- Upper, steered half of a UAV's sprung nose leg; 60 a year. z is measured up from its foot.
- An 11.95 mm piston slides in from below, under a spring 11.4 mm in diameter that needs a stop at z = 84 mm. The piston starts 32 mm deep and travels 12 mm, to a rubber buffer.
- A 3 mm cross pin in the piston, at z = 14 when extended, must slide with it, transmit steering and keep the piston in.
- Two bushes with a 12.1 mm bore carry the strut. Over their flanges they measure 50 mm, from z = 89.
- A steering arm, 3 mm thick, sits above them and is clamped by an M5 screw with a 10 mm washer. It brings up to 2.5 N·m.
- Landing: 250 N up and 125 N aft at the wheel's axle, 77 mm below the foot and 12.7 mm behind the strut's axis.

Bending is worst where the strut enters the lower bush: 125 N x 166 mm + 250 N x 12.7 mm = 23.9 N·m. On a solid 12 mm journal that is 141 MPa, against a yield of about 500 MPa for 7075-T6. But the journal meets the shoulder at that very place, and in a sharp corner there landings could start a crack. So the corner has a radius of 0.5 mm, with which the stress peaks at about 2.1 x 141 = 300 MPa, which the alloy bears. The bush's designer is asked for a 0.7 mm chamfer at the lower bush's mouth, as a sharp edge there would ride on the radius. Hard anodising gives the sliding faces a wearing surface.

Turned from bar, the strut is 18 mm in diameter up to z = 89, where a shoulder takes the landing load against the bush. A 12 mm bore, 84 mm deep, guides the piston and ends as the spring's stop.

A cross slot, 3.1 mm wide, lets the pin travel 14 mm. The buffer stops the piston after 12, so the pin never strikes the top of the slot.

The journal leaves 0.2 mm of end play. Two flats, 8 mm apart, drive the steering arm. They end 0.2 mm below its upper face, so the M5 screw clamps the arm and not the strut's end.

The model, in FreeCAD:

```python
"""Nose strut. z from its foot; a cross slot guides the piston, and two flats carry the steering arm."""

import FreeCAD as App
import Part
from FreeCAD import Vector

SIDES = (-1, 1)
NOSE_FRAME_X = 325
ARM_THICK = 3
BRACKET_BASE = (44, 46)
STRUT_X, STRUT_D, STRUT_FOOT, JOURNAL_D, STRUT_BORE, STRUT_FLATS = 312, 18, -165, 12, 84, 8
PISTON_D = 12
STROKE = 12
CROSS_PIN = 3
PIN_UP = 14
OVERTRAVEL = 2
BUSH_FLANGE = (20, 2)
END_PLAY = 0.2
BLOCK_Z = -51
STRUT_TAP = 13
STRUT_CORE = (4.2, 16)
NECK_RADIUS = 0.5  # between journal and shoulder; the lower bush's mouth needs a 0.7 mm chamfer to clear it
STRUT_SLOT = CROSS_PIN + 0.1
BLOCK = (2 * (NOSE_FRAME_X - STRUT_X), *BRACKET_BASE)
STRUT_SHOULDER = BLOCK_Z - BLOCK[2] / 2 - BUSH_FLANGE[1]
STEERING_Z = BLOCK_Z + BLOCK[2] / 2 + BUSH_FLANGE[1] + END_PLAY


def block(x, y, z):
    """A box between the pairs of limits."""
    return Part.makeBox(*(abs(b - a) for a, b in (x, y, z)), Vector(min(x), min(y), min(z)))


def turned(points):
    """A profile of (radius, z), revolved about Z."""
    corners = [Vector(r, 0, z) for r, z in points]
    profile = Part.Face(Part.makePolygon(corners + corners[:1]))
    return profile.revolve(Vector(0, 0, 0), Vector(0, 0, 1), 360)


def blind_thread(place, d, deep, core):
    """A tapped hole with its core hole, from a place whose z axis points out of the work."""
    r, depth = core[0] / 2, core[1]
    hole = turned([(0, 0), (d / 2, 0), (d / 2, -deep), (r, -deep), (r, -depth), (0, -depth - 0.6 * r)])
    return hole.transformed(place.toMatrix())


STRUT_NECK, STRUT_STEP = STRUT_SHOULDER - STRUT_FOOT, STEERING_Z - STRUT_FOOT
STRUT_LONG = STRUT_STEP + ARM_THICK - 0.2
SLOT_RUN = STROKE + OVERTRAVEL
STRUT_OUTSIDE = [(STRUT_D / 2 - 0.5, 0), (STRUT_D / 2, 0.5), (STRUT_D / 2, STRUT_NECK), (JOURNAL_D / 2, STRUT_NECK), (JOURNAL_D / 2, STRUT_LONG - 0.5), (JOURNAL_D / 2 - 0.5, STRUT_LONG)]

part = turned([*STRUT_OUTSIDE, (0, STRUT_LONG), (0, STRUT_BORE), (PISTON_D / 2, STRUT_BORE), (PISTON_D / 2, 0)])
neck = [e for e in part.Edges if isinstance(e.Curve, Part.Circle) and abs(e.Curve.Center.z - STRUT_NECK) < 0.1]
neck.sort(key=lambda e: e.Curve.Radius)
part = part.makeFillet(NECK_RADIUS, neck[:1])  # the inner corner, where bending is worst

thread = blind_thread(App.Placement(Vector(0, 0, STRUT_LONG), App.Rotation()), 5, STRUT_TAP, STRUT_CORE)

r, low, high = STRUT_SLOT / 2, PIN_UP, PIN_UP + SLOT_RUN
a, b = Vector(-STRUT_D, -r, low), Vector(-STRUT_D, r, low)
c, d = Vector(-STRUT_D, r, high), Vector(-STRUT_D, -r, high)
outline = Part.Wire([
    Part.Arc(a, Vector(-STRUT_D, 0, low - r), b).toShape(),
    Part.LineSegment(b, c).toShape(),
    Part.Arc(c, Vector(-STRUT_D, 0, high + r), d).toShape(),
    Part.LineSegment(d, a).toShape(),
])
slot = Part.Face(outline).extrude(Vector(2 * STRUT_D, 0, 0))

flats = [block((side * STRUT_FLATS / 2, side * 10), (-10, 10), (STRUT_STEP, STRUT_LONG + 1)) for side in SIDES]

for tool in [thread, slot, *flats]:
    part = part.cut(tool)

result = part.removeSplitter()
Part.show(result)
```
